The moving core of a flush valve slides upright, carries the main seal, and leads overflow water down through its middle. Taking the seat as zero height, bushes of 30.8 mm bore guide it at 37 and 111 mm, the lower one with a keyway 4 mm wide reaching 20 mm from the axis. The rubber seal is 3 mm thick with a 30 mm bore, lies on a seat 62 mm across, and is changed by hand. A fixed ring of 22 to 23.5 mm radius at 33 mm must end the lift at 28 mm. A hook, reaching in to 17 mm from the axis with its top at 50 mm, must hold the stem 20 mm open. The overflow tube slips over the top, from 117 mm up; its two pins, 5 mm wide, 3 mm high and reaching in to 12.4 mm radius, have their tops at 145 mm and lock by a 40° turn. A 26 × 2 mm O-ring seals that joint. The overflow carries 0.2 L/s and the pull reaches 30 N. Quantity: 200,000 yearly.

Straightness and a round outside matter most, so I choose ABS, moulded in a split cavity round one long core. The outside is a true 30 mm cylinder where the bushes guide it. The bore takes the draft instead, from 24.2 mm at the top to about 27 mm at the foot.

A 51 mm disc backs the seal, and its top meets the stop ring after 28 mm. Below it, a 42 mm lip holds the seal in a groove; the rubber stretches 40% to pass.

A key 3 mm wide runs in the bush's keyway. It steps out from 17 to 19 mm radius at 30 mm height, and that step is the tooth: 20 mm higher, it sits on the hook.

The splits also form the O-ring's groove and two bayonet slots, each with a bead that the pin clicks past. The gate is at the disc, far from the groove.

The part in FreeCAD (millimetres):

```python
"""Stem."""

from math import cos, radians, sin, tan
import FreeCAD as App
import Part
from FreeCAD import Vector

WALL = 2
THIN_WALL = 1.5
CORE_DRAFT = 0.5  # degrees
FIT = 0.1
PLAY = 0.25
DETENT = 0.3
SEAT_Z = 30
TRUNNION_Z = 96
SOCKET_Z = 147
STEM_RING_Z, PIN_Z, STEM_TOP_Z = 162, 175, 181
FULL_LIFT = 28
HOOK_LIFT = 20
STEM_RING, RING_STRETCH = (26, 2), 0.8
STEM_R = 15
FOOT_R = 15.5
FOOT_H = 5
DISC_R = 25.5
SEAL_T = 3
STEM_BORE_R = 12.1
STEM_END = 6
LIP_R = 21
PIN_R = 12.4
PIN_W = 5
PIN_H = 3
TUBE_TURN = 40
STEM_KEY_R = 17
STEM_TOOTH_R = 19
TOOTH_W = 3
HOOK_DROP = 16


def lean(height, angle):
    """How far a drafted wall leans over this height."""
    return height * tan(radians(angle))


def outline(*points, y=0, grow=0):
    """A closed wire through the (x, z) points; a third number is that corner's radius.

    Counterclockwise outlines can grow outwards, along with the radii of their convex corners.
    """
    corners = [Vector(point[0], y, point[1]) for point in points]
    bends = []
    for i, point in enumerate(points):
        before = (corners[i] - corners[i - 1]).normalize()
        after = (corners[(i + 1) % len(corners)] - corners[i]).normalize()
        outward = Vector(before.z + after.z, 0, -before.x - after.x)
        corner = corners[i] + outward * (2 * grow / outward.dot(outward))
        if len(point) == 3:
            radius = point[2] + grow
            half = before.getAngle(after) / 2
            inward = (after - before).normalize()
            bends.append((
                corner - before * (radius * tan(half)),
                corner + inward * (radius / cos(half) - radius),
                corner + after * (radius * tan(half)),
            ))
        else:
            bends.append((corner,))
    edges = []
    for i, bend in enumerate(bends):
        edges.append(Part.LineSegment(bends[i - 1][-1], bend[0]).toShape())
        if len(bend) == 3:
            edges.append(Part.Arc(*bend).toShape())
    return Part.Wire(edges)


def turned(*points):
    """Revolves an outline of (radius, height) about Z."""
    return Part.Face(outline(*points)).revolve(Vector(0, 0, 0), Vector(0, 0, 1), 360)


def o_ring_groove(bore, cord, z):
    """A groove with flared flanks, centred on z, on which the ring is stretched."""
    root, half, wider, corner = (bore + RING_STRETCH) / 2, 0.65 * cord, lean(4, 5), 0.2 * cord
    return turned((root, z - half, corner), (root + 4, z - half - wider), (root + 4, z + half + wider),
                  (root, z + half, corner))


def flange(inner, outer, low, high):
    """A flat ring whose faces are drafted away from the XZ plane, where its mould parts."""
    ring = turned((inner, low - 1), (outer, low - 1), (outer, high + 1), (inner, high + 1))
    reach = outer + 1
    draft = lean(reach, CORE_DRAFT)
    section = [(-reach, low + draft), (0, low), (reach, low + draft),
               (reach, high - draft), (0, high), (-reach, high - draft)]
    profile = Part.makePolygon([Vector(-reach, y, z) for y, z in section + section[:1]])
    return Part.Face(profile).extrude(Vector(2 * reach, 0, 0)).common(ring)


def taper(z):
    """The stem's top and the tube's socket are drafted alike: by so much at this height, counted from 30 mm below the seat."""
    return lean(z - SOCKET_Z, CORE_DRAFT)


top, disc, tooth = STEM_TOP_Z - SEAT_Z, SEAL_T + WALL, TRUNNION_Z - HOOK_DROP - HOOK_LIFT - SEAT_Z
tip, roof, floor = STEM_R - taper(STEM_TOP_Z), PIN_Z - SEAT_Z, PIN_Z - PIN_H - PLAY - SEAT_Z
turn = radians(TUBE_TURN / 2)
near, far = (y * sin(turn) + x * cos(turn) for x, y in ((-PIN_W / 2, PIN_R), (PIN_W / 2, STEM_R)))

# The seal is stretched over the lip into the groove under the disc
stem = turned(
    (STEM_BORE_R + lean(top + STEM_END, CORE_DRAFT), -STEM_END), (STEM_R, -STEM_END), (FOOT_R, -WALL - 0.5, 1.5),
    (LIP_R, -THIN_WALL - FIT, 0.6), (LIP_R, -lean(LIP_R - FOOT_R, 2), 0.6), (FOOT_R, 0, 0.3),
    (FOOT_R, disc - 0.5), (FOOT_R + 3, disc - 0.5), (FOOT_R, disc + 0.3, 0.8), (STEM_R, disc + FOOT_H),
    (STEM_R, SOCKET_Z - SEAT_Z), (tip, top - 1), (tip - 0.5, top), (STEM_BORE_R, top),
)
stem = stem.fuse(flange(STEM_R, DISC_R, SEAL_T, disc))

# A low key steps out into a rib; the step is the full flush tooth
key = Part.Face(outline(
    (STEM_R - 1, disc - 1), (STEM_KEY_R, disc - 1), (STEM_KEY_R, tooth), (STEM_TOOTH_R, tooth),
    (STEM_TOOTH_R, tooth + FULL_LIFT), (STEM_R - 1, tooth + FULL_LIFT + 8),
    y=-TOOTH_W / 2,
)).extrude(Vector(0, TOOTH_W, 0))
stem = stem.fuse(key)

# Above the O-ring, two bayonet slots take the tube's pins, which click past a bead
stem = stem.cut(o_ring_groove(*STEM_RING, STEM_RING_Z - SEAT_Z))
bead, entry, end = roof - PLAY - DETENT, near - PLAY, far + PLAY
slot_points = [
    (end, floor, 0.5), (end, top + 1), (entry, top + 1), (entry, roof - PLAY), (0, bead), (-near, roof),
    (-end - 0.8, roof, 1.5), (-end - 0.8, floor, 1.5),
]
slot = Part.makeLoft([
    outline(*slot_points, y=-STEM_R / 2),
    outline(*slot_points, y=-STEM_R / 2 - STEM_R, grow=lean(STEM_R, CORE_DRAFT)),
], True, True)
stem = stem.cut(slot).cut(slot.rotated(Vector(0, 0, 0), Vector(0, 0, 1), 180))

result = stem.removeSplitter()
Part.show(result)
```
